At the end of a robot car's water hose this piece forms the jet.
- Hose: silicone, 7 mm bore, 12 mm outside. It ends rising forward at about 17°.
- The tank is filled through a plug in its lid. When the tank is taken off, the hose is drawn back through a fixed tube of 13 mm bore with this piece still on it.
- The jet must leave at 0.5 m/s or more, to pass over a sensor in front, even at the pump's lowest setting. The pump is sold as 100 l/h in free flow.
- When the pump stops, the water must run back down the hose.
- Pupils pull at it; it must stay on without a clip and be removable for cleaning.
- Tap water, indoors.
- 1,000 a year.

Every face is round, so the nozzle is turned from acrylic bar, with no mould.

The jet hole is 2 mm. Its 3.1 mm² are a twelfth of the hose's bore, so water leaves twelve times as fast as it flows in the hose, and 0.5 m/s takes only 1.6 ml/s. A 4.5 mm bore leads up to it, and the drill's own 118° point makes the funnel between them.

The spigot is 10 mm long and 8 mm thick, 1 mm over the hose's bore, and the stretched silicone holds it without a clip. A 3 mm cone, starting at 6 mm, lets it enter. Over the spigot the hose swells to about 12.6 mm, which still passes the 13 mm tube.

The head outside is 12 mm across, like the hose, and 8 mm long, with its front edge rounded to 3 mm so that it doesn't catch in the tube.

CAD program (build123d, mm):

```python
"""Nozzle. The origin is at the hose's end."""

from math import radians, tan
from build123d import *

HOSE_D = 12
HOSE_BORE = 7
NOZZLE_L, NOZZLE_SPIGOT, NOZZLE_BARB, NOZZLE_BORE, NOZZLE_JET = 8, 10, 8, 4.5, 2  # the nozzle is the highest point, so the hose drains back into the tank
CUT = Mode.SUBTRACT
FOOT = (Align.CENTER, Align.CENTER, Align.MIN)


def post(d, z0, z1, at=(0, 0), mode=Mode.ADD):
    with Locations((*at, z0)):
        Cylinder(d / 2, z1 - z0, align=FOOT, mode=mode)


def cone(d0, d1, z0, z1, at=(0, 0), mode=Mode.ADD):
    with Locations((*at, z0)):
        Cone(d0 / 2, d1 / 2, z1 - z0, align=FOOT, mode=mode)


r, neck, tip = HOSE_D / 2, HOSE_BORE / 2, NOZZLE_L - 3
with BuildPart() as nozzle:
    with BuildSketch(Plane.XZ):
        with BuildLine():
            Polyline((r - 3, NOZZLE_L), (0, NOZZLE_L), (0, -NOZZLE_SPIGOT), (neck - 0.5, -NOZZLE_SPIGOT), (NOZZLE_BARB / 2, 3 - NOZZLE_SPIGOT), (NOZZLE_BARB / 2, 0), (r, 0), (r, tip))
            TangentArc((r, tip), (r - 3, NOZZLE_L), tangent=(0, 1))
        make_face()
    revolve(axis=Axis.Z)
    post(NOZZLE_JET, 0, NOZZLE_L, mode=CUT)
    post(NOZZLE_BORE, -NOZZLE_SPIGOT, 3, mode=CUT)
    cone(NOZZLE_BORE, 0, 3, 3 + NOZZLE_BORE / 2 / tan(radians(59)), mode=CUT)

result = nozzle.part
```
